- Covers a humanoid's foot so that it looks like a shoe. It carries no body weight, but takes scuffs and kicks.
- Datum: the floor point under the ankle.
- Foot plate: 5 to 13 mm above the floor, from 160 mm ahead to 97 mm behind, about 80 mm at its widest, the same on both sides of its middle line. A 5 mm sole lies under it.
- Fixings: two 2.9 mm tapping screws from below, 148 mm ahead and 14 mm to each side; one M3 into the plate's heel edge, 9 mm up.
- The ankle rises through the top. On it the shin tips 52 degrees forward, 30 back and 28 to each side, about a point 66 mm up. Beside the heel, two rod ends of 22 mm diameter sit 48 mm to each side, 55 mm behind and 66 mm up.
- Painted in customer colours; 300 a year, left and right together.

The foot plate is symmetrical, so I make the shoe symmetrical too. One mould then serves both feet and all 300 a year. PC-ABS takes knocks and paint well.

The wall is about 2 mm thick on the steep sides and 2.2 to 2.4 mm on the sloping toe. The lower edge ends 5 mm above the floor, level with the top of the sole, and arches higher at the waist, so the sole alone meets the ground. Welt, instep band and heel counter stand slightly proud for the look of a shoe. The inside doesn't follow them, so the wall there is 3 to 4 mm thick.

The rim drops to about 51 mm beside the heel, because the rod ends reach down to 55 mm there.

The mould opens upward. Two bosses stand on the plate, cored for the tapping screws, and need no slides. The heel screw lies across the pull, so its 4 mm hole is drilled afterwards; round an M3 screw that leaves 0.5 mm each way for moulding spread.

CAD program (CadQuery, mm):

```python
"""Shoe."""

import math
import cadquery as cq

WALL = 2
DRAFT = 0.6
SHOE_ROWS = [(0, -48, 48, -172, 100, 2.8, 3.6), (20, -47.3, 47.3, -171, 99.3, 2.8, 3.6), (32, -46, 46, -164, 98.7, 2.7, 3.5), (44, -44, 44, -140, 98, 2.6, 3.3), (56, -41, 41, -108, 97, 2.6, 3.1), (68, -37, 37, -76, 96, 2.6, 2.8), (84, -31, 31, -56, 94, 2.4, 2.4)]
SOLE_T = 5
FOOT_T = 8
SHOE_POSTS = [(-14, -148), (14, -148)]
HEEL_Y = 97
WELT_Z = 21
WELT_T = 1.4
COVER_HOLE = 4


def prism(a, b, *corners):
    """A polygon through corners (y, z) or (y, z, radius), swept from a to b along X. The first and last corners are sharp."""
    sketch = cq.Workplane("YZ", origin=(a, 0, 0)).moveTo(*corners[0])
    for before, corner, after in zip(corners, corners[1:], corners[2:] + corners[:1]):
        if len(corner) == 2:
            sketch = sketch.lineTo(*corner)
            continue
        here, radius = cq.Vector(*corner[:2]), corner[2]
        back = (cq.Vector(*before[:2]) - here).normalized()
        on = (cq.Vector(*after[:2]) - here).normalized()
        reach = radius / math.tan(back.getAngle(on) / 2)
        centre = here + (back + on) * (radius / back.cross(on).Length)
        middle = centre + (here - centre).normalized() * radius
        start, end = here + back * reach, here + on * reach
        sketch = sketch.lineTo(start.x, start.y).threePointArc((middle.x, middle.y), (end.x, end.y))
    return sketch.close().extrude(b - a)


def section(z, x0, x1, y0, y1, front, back, widest=-10, count=28):
    """The closed outline at height z. Fullness: 2 an ellipse, 3 full, 6 nearly square."""
    points = []
    for k in range(count):
        angle = math.radians(90 + (k + 1.5) * 360 / count)
        c, s = math.cos(angle), math.sin(angle)
        n, reach = (front, widest - y0) if s < 0 else (back, y1 - widest)
        r = (abs(c) ** n + abs(s) ** n) ** (-1 / n)
        points.append(cq.Vector((x0 + x1 + (x1 - x0) * r * c) / 2, widest + reach * r * s, z))
    edge = cq.Edge.makeSpline(points, periodic=True, parameters=[float(k) for k in range(count + 1)])
    return cq.Wire.assembleEdges([edge])


def even(rows, step):
    """Rows at even steps, on curves that pass through the given ones and never overshoot them."""
    steps = [math.hypot(b[0] - a[0], max(abs(v - u) for u, v in zip(a[1:5], b[1:5]))) for a, b in zip(rows, rows[1:])]
    rates = [[(v - u) / h for u, v in zip(a, b)] for a, b, h in zip(rows, rows[1:], steps)]
    slopes = [rates[0], *([2 * p * q / (p + q) if p * q > 0 else 0 for p, q in zip(a, b)] for a, b in zip(rates, rates[1:])), rates[-1]]
    run, out = [0], []
    for h in steps:
        run.append(run[-1] + h)
    count = min(max(round(run[-1] / step), 12), 36)
    for i in range(count):
        s = i * run[-1] / (count - 1)
        k = min(sum(r <= s for r in run), len(steps)) - 1
        t, h = (s - run[k]) / steps[k], steps[k]
        out.append([(1 + 2 * t) * (1 - t) ** 2 * a + t * (1 - t) ** 2 * h * p + t * t * (3 - 2 * t) * b + t * t * (t - 1) * h * q for a, b, p, q in zip(rows[k], rows[k + 1], slopes[k], slopes[k + 1])])
    return out


def skin(wall=0):
    """The solid that lies wall under the outer face."""
    # it narrows steeply upward, so that its room lies lower as well as further in
    rows = [(z - 0.85 * wall, *(v + 0.85 * wall * s for v, s in zip(row, (1, -1, 1, -1, 0, 0)))) for z, *row in SHOE_ROWS]
    return cq.Workplane(obj=cq.Solid.makeLoft([section(*row) for row in even(rows, 6)]))


def flat(above, across, run=60):
    """A shallow cone for the heel screw, with its floor so far out from where the boss bears."""
    lean = math.radians(DRAFT)
    floor = cq.Plane(
        origin=(0, HEEL_Y + above, SOLE_T + FOOT_T / 2),
        xDir=(0, -math.sin(lean), math.cos(lean)),
        normal=(0, math.cos(lean), math.sin(lean)),
    )
    return (
        cq.Workplane(floor)
        .center(run / 2, 0)
        .slot2D(run + across, across)
        .workplane(offset=6)
        .slot2D(run + across + 18, across + 18)
        .loft(ruled=True)
    )


def screw_boss(spot, deep):
    """It stands on the foot plate, and is cored so deep for a tapping screw."""
    foot, lean = cq.Vector(*spot, SOLE_T + FOOT_T), math.tan(math.radians(DRAFT))
    boss = cq.Workplane(obj=cq.Solid.makeCone(3, 3 + 50 * lean, 50, foot))
    return boss.cut(cq.Workplane(obj=cq.Solid.makeCone(1.2, 1.2 - deep * lean, deep, foot)))


# Welt, instep band and heel counter stand proud of the upper; the lower edge arches over the sole's waist.
raised = prism(-70, 70, (-200, -5), (-200, WELT_Z), (-92, WELT_Z, 4), (-88, 100), (-66, 100), (-56, WELT_Z + 4, 6), (48, WELT_Z + 4, 12), (74, 100), (120, 100), (120, -5))
body = skin().union(skin(-WELT_T).intersect(raised))
mouth = prism(-80, 80, (-82, 110), (-73, 64, 8), (-44, 58, 40), (0, 54, 80), (64, 50, 14), (82, 76, 10), (130, 80), (130, 110))
arch = prism(-100, 100, (-240, SOLE_T), (-66, SOLE_T, 60), (-12, 16, 90), (36, SOLE_T, 40), (160, SOLE_T), (160, 140), (-240, 140))

shell = arch.intersect(body).cut(skin(WALL)).cut(mouth)

# Bosses inside, rooted in the middle of the wall
middle = skin(WALL / 2)
for boss in (flat(0, 8.5).intersect(arch), *(screw_boss(spot, 22) for spot in SHOE_POSTS)):
    shell = shell.union(boss.intersect(middle))

# Seat and hole for the heel screw
shell = shell.cut(flat(WALL, 7))
hole = (
    cq.Workplane("XZ", origin=(0, HEEL_Y - 1, SOLE_T + FOOT_T / 2))
    .circle(COVER_HOLE / 2)
    .extrude(-20)
)
result = shell.cut(hole)
```
